We need the nose of a floor robot's touch bumper, the piece that meets walls and ankles. It is fixed to a sprung steel beam that moves back 6 mm when hit. Measured from the beam's front face, the robot's centre plane and the floor: the beam has 4.5 mm holes 40 mm either side of centre at 82 mm height, and 135 mm either side at 126 mm. The chassis begins 18 mm behind that face, but below 63 mm its castor wheels swing forward as far as the face itself. Separate corner covers begin 167 mm from the centre, a sensor cover lies above from 154 mm, and 20 mm over the floor must stay free. The nose may reach 25 mm forward. At worst the robot leans on a wall with 343 N. Detergent splashes; 1,000 a year.

This is a wide, shallow shell that will be knocked daily, so it is injection-moulded in ABS with a 3 mm wall. One plain tool serves 1,000 a year: the part draws straight forward, without slides.

It spans 333 mm between the corner covers and stands from 28 to 152 mm above the floor. The front bows gently, on a 2.6 m radius, and reaches 25 mm ahead of the beam, which gives the ribs behind it their depth. Only the back is open, which keeps the tool simple. Bottom and ends lean by about 3°, so that they leave the mould without scraping and water runs out at the back.

The rear edge lies 10 mm behind the beam's face. After 6 mm of travel it is still 2 mm short of the chassis. Only the top wall reaches that far back; lower down, ribs and bottom are cut out round the castors, and then still clear them by 2 mm.

Four bosses run from the front wall back to the beam, so a flat wall's push goes straight into steel. They are 8 mm across, tapered for release, with 3.3 mm holes for thread-forming screws.

A skirting board or sill can bear on the lower edge alone, 53 mm below the lower bosses. With the bosses alone, 343 N would bend the wall with 18 N m, which over the 186 mm or so of width that the two bosses engage is 65 MPa, and ABS yields at about 40 MPa. So upright ribs stand behind the front wall, from the bottom to the top. They bear on the beam, whose steel begins 70 mm above the floor, and the bottom wall spreads a local push over several of them. They are 1.6 mm thick at the beam and 2 mm at the front wall, two thirds of its thickness, which keeps sink marks faint.

The castors swing round points 110 mm either side of the centre and 54 mm behind the beam's face, so the ribs are cut back only there, by up to 8 mm and to 65 mm height. This is the weakest place, and the ribs stand closer for it. The push acts 36 mm lower and bends them with 12.3 N m; five ribs share that, each with at least 80 mm³ of section modulus, at about 31 MPa. They give by about 0.6 mm, within the 2 mm left to the castors. At an end, the push bends the end wall and the two ribs beside it with 14.1 N m at the beam's lower edge; they have about 510 mm³ together and see 28 MPa.

A low push also prises the nose off the beam. If the two lower screws held it alone, 12 mm above the beam's lower edge, each would pull with 590 N; 5.6 mm of full thread in ABS hold about 1,500 N. The beam's guides must stand the 343 N at the lower edge too.

CAD program (CadQuery, mm):

```python
"""Bumper. X runs forward, with the beam's front face at X = 360; Y runs left from the robot's centre plane, Z up from the floor."""

import cadquery as cq

SIDES = (1, -1)  # left, right
WALL = 3
PILOT = 3.3  # for 4.2 thread-forming screws
BUMPER_X, BUMPER_HALF, BUMPER_BOW, BUMPER_Z, BUMPER_BACK = 385, 166, 2600, (27, 152), 350
SHUT_OFF = 0.06  # the lean of bottom and ends, by which they leave the mould
BUMPER_BEAM_X = 360


def plan(corners, z0, z1):
    """Extrudes an outline in X and Y from z0 to z1."""
    return cq.Workplane("XY", origin=(0, 0, z0)).polyline(corners).close().extrude(z1 - z0)


def flank(corners, y0, y1):
    """Extrudes an outline in X and Z from y0 to y1."""
    return cq.Workplane("XZ", origin=(0, y0, 0)).polyline(corners).close().extrude(y0 - y1)


def drill(spots, x, d, depth, start=-1.0):
    """Holes that run forward, from start behind x to depth beyond it."""
    return cq.Workplane("YZ", origin=(x + start, 0, 0)).pushPoints(spots).circle(d / 2).extrude(depth - start)


BUMPER_BOSSES = [(side * y, z) for side in SIDES for y, z in ((40, 82), (135, 126))]
RIBS_Y = (0, 20, 40, 60, 90, 101, 112, 123, 135, 146, 154)  # none near 75, where the heads of the beam's guide pins stand
CASTER_X, CASTER_Y, CASTER_ROOM_R, CASTER_ROOM_TOP = 306, 110, 62, 65  # the castors' swing of 54, the travel of 6 and 2 to spare


def bumper_skin(w=0):
    over = 1 if w else 0
    low, high = BUMPER_Z[0] - over, BUMPER_Z[1] - w
    r = BUMPER_BOW - w
    skin = (
        cq.Workplane("XZ", origin=(BUMPER_X - BUMPER_BOW, 0, 0))
        .polyline([(0, low), (-r, low), (-(r - 3), low + 130), (0, low + 130)])
        .close()
        .revolve(360, (0, 0, 0), (0, 1, 0))
        .intersect(flank([(BUMPER_BACK - over, low), (400, low + 50 * SHUT_OFF), (400, high - 0.6), (BUMPER_BACK - over, high)], -200, 200))
    )
    skin = skin.edges().filter(lambda e: e.Center().x > BUMPER_BACK + 15 and e.Center().z > high - 2).fillet(5 - w)
    front, rear = BUMPER_HALF + over - 40 * SHUT_OFF, BUMPER_HALF + over + 20 * SHUT_OFF
    return skin.intersect(plan([(400, front), (340, rear), (340, -rear), (400, -front)], 0, 200))


def bosses(spots, x, d, length):
    """Bosses with draft, d across at x and growing toward their root, length further forward."""
    grown = d + 0.03 * length
    boss = cq.Solid.makeCone(d / 2, grown / 2, length)
    return cq.Workplane("YZ", origin=(x, 0, 0)).pushPoints(spots).eachpoint(lambda at: boss.moved(at), True)


# all that stands between front wall and beam; the skin trims it
back, front, low = BUMPER_BEAM_X, BUMPER_BEAM_X + 40, BUMPER_Z[0] + WALL
ribs = flank([(back, 20), (front, 20), (front, low + 50 * SHUT_OFF), (back, low + 10 * SHUT_OFF)], -200, 200)  # bottom
for side in SIDES:  # ends
    inner = BUMPER_HALF - WALL
    ribs = ribs.union(
        plan([(back, side * inner), (front, side * (inner - 40 * SHUT_OFF)), (front, side * 200), (back, side * 200)], *BUMPER_Z)
    )
for y in sorted({side * y for side in SIDES for y in RIBS_Y}):  # thinner toward the beam, for release
    ribs = ribs.union(plan([(back, y - 0.8), (front, y - 1.2), (front, y + 1.2), (back, y + 0.8)], *BUMPER_Z))
ribs = ribs.union(bosses(BUMPER_BOSSES, back, 8, 30))
for side in SIDES:  # room for the castors, with a sloping roof
    ribs = ribs.cut(
        cq.Workplane("XZ", origin=(CASTER_X, side * CASTER_Y, CASTER_ROOM_TOP))
        .polyline([(0, -50), (-CASTER_ROOM_R, -50), (-CASTER_ROOM_R, 0), (-(CASTER_ROOM_R - 12), 6), (0, 6)])
        .close()
        .revolve(360, (0, 0, 0), (0, 1, 0))
    )

room = bumper_skin(WALL).cut(ribs)

bumper = bumper_skin().cut(room)
for spots, depth in ((BUMPER_BOSSES[::2], 20.5), (BUMPER_BOSSES[1::2], 17)):  # cored down to the wall
    bumper = bumper.cut(drill(spots, BUMPER_BEAM_X, PILOT, depth))

result = bumper
```
